Pilots clamp a 130 g action camera to the nose of a quadcopter with this part, which also covers a satellite module that needs clear sky. The datum is the roof plate's top, midway between two M2 standoff screws at y = ±12. Four more M2 screws are at y = ±13.5, 12.5 and 30 mm ahead. Between 19.5 and 23 mm ahead, the surface below slopes down by 2 mm, and it stays 2 mm lower from there on. The module, 10 mm long, 16 wide and 4.2 high, is centred 18 mm ahead. Just in front of it a lens hood 19 mm wide swings up to 1 mm above the datum. The battery pad starts 5.7 mm behind. The camera has two 3 mm fingers of 7.5 mm radius, an M5 bolt and a thin nut, 8 mm across flats and 2.7 mm high; it pulls 13 N forward at 10 g. Yearly need is 3,000.

A crash should bend the mount and spare the camera, and satellite signals must pass through it. TPU does both, and at this volume it is moulded. The bolt hole and nut seat lie crosswise and are drawn by one straight slide.

A 2 mm flange follows the step in the surface and takes all six screws. Three prongs, with 3.2 mm gaps, receive the camera's fingers. The bolt sits 10 mm above the roof, which lets the 7.5 mm fingers turn while keeping the lever short. The outer prongs are 3.8 mm thick and flare into the flange, since soft material would otherwise let the camera nod.

The nut's seat is 7.7 mm across flats, so it grips the 8 mm nut while the bolt is started.

Ahead of the prongs, a ribbed hood encloses the module with 0.2 mm play at each side. Its front is arched to clear the swinging lens.

The part in FreeCAD (millimetres):

```python
"""Action mount. Three prongs for an action camera, behind a ribbed hood over the satellite module.

The brief's datum lies at (-44, 0, 32); ahead is -x and up is +z.
"""

import math
import FreeCAD as App
import Part
from FreeCAD import Vector

PLATE, ARM, BAY = 2, 4, 22
ARM_Z = PLATE
DECK_Z = ARM_Z + ARM
BAY_Z = DECK_Z + PLATE
TOP_Z = BAY_Z + BAY
ROOF_Z = TOP_Z + PLATE
M2_CLEAR = 2.2
FRONT_POST = (-44, 12)
CHEEK_Y = 13.5
CHEEK_TOP_SCREWS = (-74, -56.5)
FLANGE_T, FLANGE_HALF, FLANGE_END = 2, 15.7, -41
FLANGE_STEP = [(-77.4, 30), (-67, 30), (-63.5, 32)]
HOOD_SIDE = [(-77.2, 31), (-74.2, 36.2), (-72, 37.8), (-58, 38.2), (-55, 38.2), (-55, 33), (-64, 33), (-67.3, 31)]  # its underside lies within the flange
HOOD_SECTION = [(11, 30), (10.9, 34), (10.4, 36.6), (8.8, 38.2)]
HOOD_ARCH = [(10.4, 29), (9, 32.5), (6.5, 34.6)]
HOOD_GROOVES, GROOVE_DEPTH = [(0, 2.6, 3.6), (6.2, 3, 2.2), (-6.2, 3, 2.2)], 0.7  # y, width in front, width behind
CLEVIS_X, CLEVIS_Z, CLEVIS_HOLE = -50.7, 42, 5.2  # action camera standard: 3 mm fingers of R7.5, M5 bolt
CLEVIS_HALF, CLEVIS_GAP, CLEVIS_MID, FINGER_R = 8.5, 3.2, 3, 7.6
PRONG = [(9.2, -8.5), (5.2, 3.2), (3, 5)]   # from the bolt
PRONG_FOOT, PRONG_FOOT_L = [(10.8, 33), (10.6, 34.4), (8.3, 37.6)], 11.2  # the outer prongs flare into the flange
NUT_SEAT_AF, NUT_SEAT_DEPTH, NUT_BOSS = 8, 2.7, 0.8
GPS_X, GPS_L, GPS_W, GPS_H = -62, 10, 16, 4.2
SOCKET_GRIP = 0.3                           # by which the TPU sockets are smaller than what they hold


def both(half):
    """The whole of an outline that is symmetric about its first axis."""
    return [*half, *[(x, -y, *r) for x, y, *r in reversed(half) if y]]


def upright(half):
    """The whole of an outline that is symmetric about its second axis."""
    return [*half, *[(-x, y) for x, y in reversed(half)]]


def pair(x, y):
    return [(x, y), (x, -y)]


def shape(points, radius=0.0):
    """A face through the points. Each corner is rounded by its own radius, or else by the given one, as far as its sides allow."""
    corners = []
    for before, here, after in zip(points[-1:] + points[:-1], points, points[1:] + points[:1]):
        p = Vector(here[0], here[1], 0)
        a = Vector(before[0], before[1], 0) - p
        b = Vector(after[0], after[1], 0) - p
        half = a.getAngle(b) / 2
        run = min((here[2] if len(here) > 2 else radius) / math.tan(half), 0.48 * a.Length, 0.48 * b.Length)
        if run < 0.02:
            corners.append([p])
            continue
        a.normalize()
        b.normalize()
        middle = (a + b).normalize()
        corners.append([p + a * run, p + middle * (run * (1 - math.sin(half)) / math.cos(half)), p + b * run])
    edges = []
    for c, d in zip(corners, corners[1:] + corners[:1]):
        if len(c) == 3:
            edges.append(Part.Arc(*c).toShape())
        edges.append(Part.LineSegment(c[-1], d[0]).toShape())
    return Part.Face(Part.Wire(edges))


def side_face(points, y, radius=0.0):
    """A face through (x, z) points, at y."""
    face = shape(points, radius)
    face.Placement = App.Placement(Vector(0, y, 0), App.Rotation(Vector(1, 0, 0), 90))
    return face


def cross_face(points, x):
    """A face through (y, z) points, at x."""
    face = shape(points)
    face.Placement = App.Placement(Vector(x, 0, 0), App.Rotation(Vector(1, 1, 1), 120))
    return face


def from_bolt(points):
    return [(CLEVIS_X + x, CLEVIS_Z + z) for x, z in points]


def hood_rooms():
    """The arch over the swinging lens hood, and the satellite module's pocket."""
    length, width = GPS_L + 0.4, GPS_W + 0.4
    return [cross_face(upright(HOOD_ARCH), GPS_X).extrude(Vector(-20, 0, 0)),
            Part.makeBox(length, width, PLATE + GPS_H + 0.1, Vector(GPS_X - length / 2, -width / 2, TOP_Z))]


def clevis_bore(length):
    """The nut's seat and the bolt's hole, from length outside the boss."""
    y = CLEVIS_HALF + NUT_BOSS + length
    r = (NUT_SEAT_AF - SOCKET_GRIP) / 2 / math.cos(math.pi / 6)
    hexagon = [(r * math.cos(k * math.pi / 3), r * math.sin(k * math.pi / 3)) for k in range(6)]
    seat = side_face(from_bolt(hexagon), y).extrude(Vector(0, -(length + NUT_SEAT_DEPTH), 0))
    hole = Part.makeCylinder(CLEVIS_HOLE / 2, length + NUT_BOSS + 2 * CLEVIS_HALF,
                             Vector(CLEVIS_X, y, CLEVIS_Z), Vector(0, -1, 0))
    return seat.fuse(hole)


under = [*FLANGE_STEP, (FLANGE_END, ROOF_Z)]
over = [(x - 0.6 * (0 < k < 3), z + FLANGE_T) for k, (x, z) in reversed(list(enumerate(under)))]
flange = side_face(under + over, FLANGE_HALF).extrude(Vector(0, -2 * FLANGE_HALF, 0))
outline = shape(both([(FLANGE_STEP[0][0], FLANGE_HALF, 2), (-53.5, FLANGE_HALF), (-52.5, 14.4), (-48, 14.4), (-47, 15.2), (FLANGE_END, 15.2, 2)]))
mount = flange.common(outline.extrude(Vector(0, 0, CLEVIS_Z)))

hood = side_face(HOOD_SIDE, FLANGE_HALF).extrude(Vector(0, -2 * FLANGE_HALF, 0))
hood = hood.common(cross_face(upright(HOOD_SECTION), -100).extrude(Vector(200, 0, 0)))
mount = mount.fuse(hood).removeSplitter()
for y, front, back in HOOD_GROOVES:
    ends = [(HOOD_SIDE[2][0] + 0.8, front, HOOD_SIDE[2][1]), (HOOD_SIDE[3][0], back, HOOD_SIDE[3][1])]
    sections = []
    for x, w, z in ends:
        groove = upright([(w / 2 - GROOVE_DEPTH, -GROOVE_DEPTH), (w / 2 + 0.5, 0.5)])
        sections.append(cross_face([(y + u, z + v) for u, v in groove], x).OuterWire)
    mount = mount.cut(Part.makeLoft(sections, True, True))

prongs = side_face(from_bolt(upright(PRONG)), CLEVIS_HALF, 0.6).extrude(Vector(0, -2 * CLEVIS_HALF, 0))
boss = side_face(from_bolt(upright([(6.4, -8.5), (5.6, 1), (2.9, 5)])), CLEVIS_HALF + NUT_BOSS)
boss = boss.extrude(Vector(0, -(NUT_BOSS + 0.5), 0))
foot = cross_face(upright(PRONG_FOOT), HOOD_SIDE[3][0]).extrude(Vector(PRONG_FOOT_L, 0, 0))
for solid in (prongs, boss, foot):
    mount = mount.fuse(solid).removeSplitter()

for y in (-(CLEVIS_MID + CLEVIS_GAP) / 2, (CLEVIS_MID + CLEVIS_GAP) / 2):
    low = y - CLEVIS_GAP / 2
    mount = mount.cut(Part.makeCylinder(FINGER_R, CLEVIS_GAP, Vector(CLEVIS_X, low, CLEVIS_Z), Vector(0, 1, 0)))
    mount = mount.cut(Part.makeBox(2 * FINGER_R, CLEVIS_GAP, 2 * FINGER_R, Vector(CLEVIS_X, low, CLEVIS_Z - FINGER_R)))
for room in [clevis_bore(1), *hood_rooms()]:
    mount = mount.cut(room)
mount = mount.cut(Part.makeBox(6, 2 * HOOD_ARCH[1][0], BAY, Vector(HOOD_SIDE[1][0] - 0.4 - 6, -HOOD_ARCH[1][0], TOP_Z)))
for x, y in [*pair(*FRONT_POST), *[p for x in CHEEK_TOP_SCREWS for p in pair(x, CHEEK_Y)]]:
    mount = mount.cut(Part.makeCylinder(M2_CLEAR / 2, CLEVIS_Z, Vector(x, y, 0)))

result = mount.removeSplitter()
Part.show(result)
```
